This is the main cross-member of a panel hoist's cradle, and two sliding arms, each 18 mm wide and 39 mm high, run inside it side by side, parted by a 1.5 mm strip that must be held from above as well as at the ends. Measured from its middle, a 58 mm wide centre box carries it from below, crossarm sockets stand on top at 519 mm to each side and reach out to 565 mm, and an 8 mm spring pin locks each arm at 555 mm, from opposite sides; blocks on the arms come in to 582 mm and limit its length. An arm pulled right out may press with 335 N at 1,435 mm, and one beam goes into each of 3,000 hoists a year.

What slides inside sets the size. Two arms and the strip take 37.5 mm of width, and the arms 39 mm of height, so I choose 45 mm square tube with a 2 mm wall. Its 41 mm inside gives each arm 1.75 mm of play sideways and 2 mm in height, enough for paint and dust.

That tube is also strong enough. An arm at full reach bends it at the centre box's edge by 335 N x 1,406 mm = 471 N·m, which gives about 105 MPa, under half the yield of mild steel.

The length is 1,140 mm. Each end lies 5 mm beyond the sockets and 12 mm short of the blocks.

Each lock pin has an 8.5 mm hole in one side wall only, at mid-height, where bending stress is least. Two 6 mm holes in the top, 260 mm from the middle, let the strip be plug-welded where no torch could reach. The tube is sawn and drilled in a jig.

The model, in CadQuery:

```python
"""Beam. It lies along z, with its middle at the origin; y is up."""

import cadquery as cq

LOCK_HOLE = 8.5
BEAM_L = 1140
BEAM = 45
BEAM_WALL = 2
PLUG_WELD_D = 6
PLUG_WELD_X = 260
LOCK_X = 555


def hole(piece, d, at, along=(0, 0, 1), depth=400):
    """Drills the piece that is being built, half the depth each way."""
    drill = (
        cq.Workplane(cq.Plane(origin=at, normal=along))
        .circle(d / 2)
        .extrude(depth / 2, both=True)
    )
    return piece.cut(drill)


def box_stock(w, h, wall, length):
    """Rectangular tube along z."""
    outer = cq.Workplane("XY").rect(w, h).extrude(length).edges("|Z").fillet(wall + 1)
    bore = (
        cq.Workplane("XY")
        .rect(w - 2 * wall, h - 2 * wall)
        .extrude(length)
        .edges("|Z")
        .fillet(1)
    )
    return outer.cut(bore)


beam = box_stock(BEAM, BEAM, BEAM_WALL, BEAM_L).translate((0, 0, -BEAM_L / 2))
for s in (-1, 1):
    beam = hole(beam, LOCK_HOLE, (s * BEAM / 2, 0, s * LOCK_X), (1, 0, 0), 10)
    beam = hole(beam, PLUG_WELD_D, (0, BEAM / 2, s * PLUG_WELD_X), (0, 1, 0), 10)

result = beam
```
